This cover closes the lower end of a small air cylinder and is also the piston's lower stop. Heights run from the cylinder's open end: the seat is 20 mm in diameter up to 7.8 mm, then narrows by a 30° ramp to the 19 mm bore; a retaining ring supports the cover at 2.5 mm; the piston must stop at 12 mm; and a 1.5 mm air passage enters from the side at 11 mm and must stay open. It seals with a 17 x 1.8 O-ring against 8 bar, which pushes it outward with about 250 N, and has to come out again when seals are changed. Yearly need: 1,500.

Pressure and piston both push the cover onto its ring, and 250 N is little for a solid disc, so plain 6061-T6 is enough. It is turned from bar in two chuckings and anodised.

The rim is 19.88 mm in diameter and 5.8 mm high. From it a 12 mm boss rises to 9.5 mm overall, which puts the piston's stop at 12 mm. The 3.7 mm deep ring of space round the boss keeps the air passage open while the piston rests there.

The cover's upper edge is a cone that matches the seat's ramp with 0.2 mm of end play. The retaining ring therefore always reaches its groove.

The O-ring sits in a groove 17 mm in diameter and 2.4 mm wide. Nothing outside gives a grip for removal, so an M3 thread in the underside takes a puller. Its drilling is blind and leaves about 2 mm of metal to the pressure side.

The model, in build123d:

```python
"""Bottom cover. z = 0 is its underside, which lies 2.5 above the cylinder's open end; the boss points up, into the cylinder."""

from math import radians, tan
from build123d import *

LEAD_IN = 0.3
BORE_ROOF = 27.6
SEAT_D = 20  # the bottom cover's seat
SEAT_TOP = 7.8
RAMP_ANGLE = 30  # every step that a seal passes is a ramp; the one that ends the seat also stops the cover
STROKE = 6.2
RING_Z = 1.5
RING_T = 1
COVER_SEAL = (17, 1.8)
SEAL_GROOVE_W = 2.4
PISTON_H = 7.5
PISTON_BOSS_H = 1.9
COVER_PLAY = 0.12  # before the coats
COVER_END_PLAY = 0.2  # to its cone, so that the retaining ring always goes in
COVER_H = 5.8
COVER_BOSS_D = 12
COVER_SEAL_Z = 3
PULLER_THREAD = 3  # for drawing the cover out in service
PULLER_THREAD_DEPTH = 4.5
PULLER_DRILL_D = 2.5
PULLER_DRILL_DEPTH = 6.5
PISTON_L = PISTON_H + PISTON_BOSS_H
PISTON_Z = BORE_ROOF - STROKE - PISTON_L  # the piston's underside at its lower stop, from the cylinder's open end
COVER_Z = RING_Z + RING_T
COVER_L = PISTON_Z - COVER_Z
COVER_CONE_Z = SEAT_TOP - COVER_END_PLAY - COVER_Z + COVER_PLAY / 2 / tan(radians(RAMP_ANGLE))
COVER_TOP_D = SEAT_D - COVER_PLAY - 2 * (COVER_H - COVER_CONE_Z) * tan(radians(RAMP_ANGLE))
HANGING = (Align.CENTER, Align.CENTER, Align.MAX)


def drill_point(d, angle=118):
    return d / 2 / tan(radians(angle / 2))


def drilled(d, depth, angle=118):
    """Cuts a blind hole with the drill's point at each current location."""
    Cylinder(d / 2, depth, align=HANGING, mode=Mode.SUBTRACT)
    with Locations((0, 0, -depth)):
        Cone(0, d / 2, drill_point(d, angle), align=HANGING, mode=Mode.SUBTRACT)


def rim(part, d, z):
    """The circular edges of diameter d at height z."""
    return [e for e in part.edges().filter_by(GeomType.CIRCLE)
            if abs(e.radius - d / 2) < 1e-4 and (e.arc_center - Vector(0, 0, z)).length < 1e-4]


cover_d = SEAT_D - COVER_PLAY
with BuildPart() as cover:
    with BuildSketch(Plane.XZ):
        Polygon((0, 0), (cover_d / 2, 0), (cover_d / 2, COVER_CONE_Z), (COVER_TOP_D / 2, COVER_H),
                (COVER_BOSS_D / 2, COVER_H), (COVER_BOSS_D / 2, COVER_L), (0, COVER_L), align=None)
        with Locations((COVER_SEAL[0] / 2, COVER_SEAL_Z)):
            Rectangle(COVER_SEAL[1], SEAL_GROOVE_W, align=(Align.MIN, Align.CENTER), mode=Mode.SUBTRACT)
    revolve(axis=Axis.Z)
    chamfer(rim(cover, COVER_BOSS_D, COVER_L), LEAD_IN)

    # Puller thread
    with Locations(Rot(180, 0, 0)):
        drilled(PULLER_DRILL_D, PULLER_DRILL_DEPTH)
        Cylinder(PULLER_THREAD / 2, PULLER_THREAD_DEPTH, align=HANGING, mode=Mode.SUBTRACT)

result = cover.part
```
